- One-time energy absorber in the hard stops of a robot arm's two largest joints. It is renewed after a crash.
- Energy to take within 47 mm of travel after contact: 2.4 kJ from the moving arm and its load, and about 3 kJ in all when the motor's rotor and gravity add their worst. A steady force is wanted, with little rebound.
- Datum: the flat seat that it stands on, which has an M8 thread at least 14 mm deep in its middle.
- At the free end sits a bought urethane bumper: head 25 mm across and 6 mm thick, with a push-in stem of 19.1 mm, 8 mm long. The bumper's face must stand 86 mm from the seat.
- Tightest room: at one joint a channel 40.5 mm wide and 36 mm high, with the cup's axis in its middle; at the other a flat wall along one side, 17 mm from the cup's axis.
- Greasy surroundings, indoors.
- 200 a year.

Taking 2.4 kJ in 47 mm needs a mean force of 51 kN. A thin steel tube that folds up gives a nearly steady force and hardly springs back, so the part is a cup turned from hot-rolled S355 bar.

The bumper sets the bore at 19 mm and the length at 80 mm. With 25 mm outside, the wall is 3 mm and its section 207 mm². In soft S235 I would expect it to fold at about 55 kN, or 265 MPa, which would take 2.6 kJ over the whole 47 mm. But the bumper's 6 mm head is squeezed first, which can leave the wall only 41 mm and 2.3 kJ. Such a cup may thus miss the arm and its load by 0.1 kJ, and it falls short of the 3 kJ worst case by 0.4 to 0.7 kJ. The steel is therefore S355. Midway between yield point and tensile strength that has 408 MPa, against 293 MPa for S235, so the same wall should fold at about 77 kN and take 3.1 kJ in 41 mm, which just covers the worst case. A thicker wall is no way out, since its folds need more room and close up sooner. What carries the cup and what strikes it must bear those 77 kN too, which I ask of their designers. A 2 mm wall has 132 mm² and would take only 2.0 kJ in 41 mm. The folding force is an estimate and needs a drop test.

Between the 5 mm floor and the bumper's stem, 67 mm of wall is free to fold. In the channel at least 5 mm is left all round for the folds. The flat wall at the other joint leaves only 4.5 mm on its side, so the folds may rub there, and the drop test needs such a wall too.

An M8 stud, 12 mm long, is turned in one piece with the cup. A relief groove under the shoulder lets the cup seat flat. Zinc plating keeps off rust.

The part in CadQuery (millimetres):

```python
"""Crush cup, of hot-rolled steel S355."""

import cadquery as cq

LEAD = 0.5  # lead-in chamfer

CUP_D = 25
CUP_BORE = 19
CUP_LONG = 80
CUP_FLOOR = 5
CUP_STUD = 12

STUD_D = 8
STUD_LEAD = 0.8
GROOVE_D = 6.4
GROOVE_LONG = 2.5

cup = (
    cq.Workplane("XY")
    .circle(CUP_D / 2)
    .extrude(CUP_LONG)
    .faces(">Z")
    .workplane()
    .hole(CUP_BORE, CUP_LONG - CUP_FLOOR)
    .faces("<Z or >Z")
    .edges()
    .chamfer(LEAD)
)

groove = cq.Workplane("XY").circle(GROOVE_D / 2).extrude(-GROOVE_LONG)

stud = (
    cq.Workplane("XY", origin=(0, 0, -CUP_STUD))
    .circle(STUD_D / 2)
    .extrude(CUP_STUD - GROOVE_LONG)
    .faces("<Z")
    .edges()
    .chamfer(STUD_LEAD)
)

result = cup.union(groove).union(stud)
```
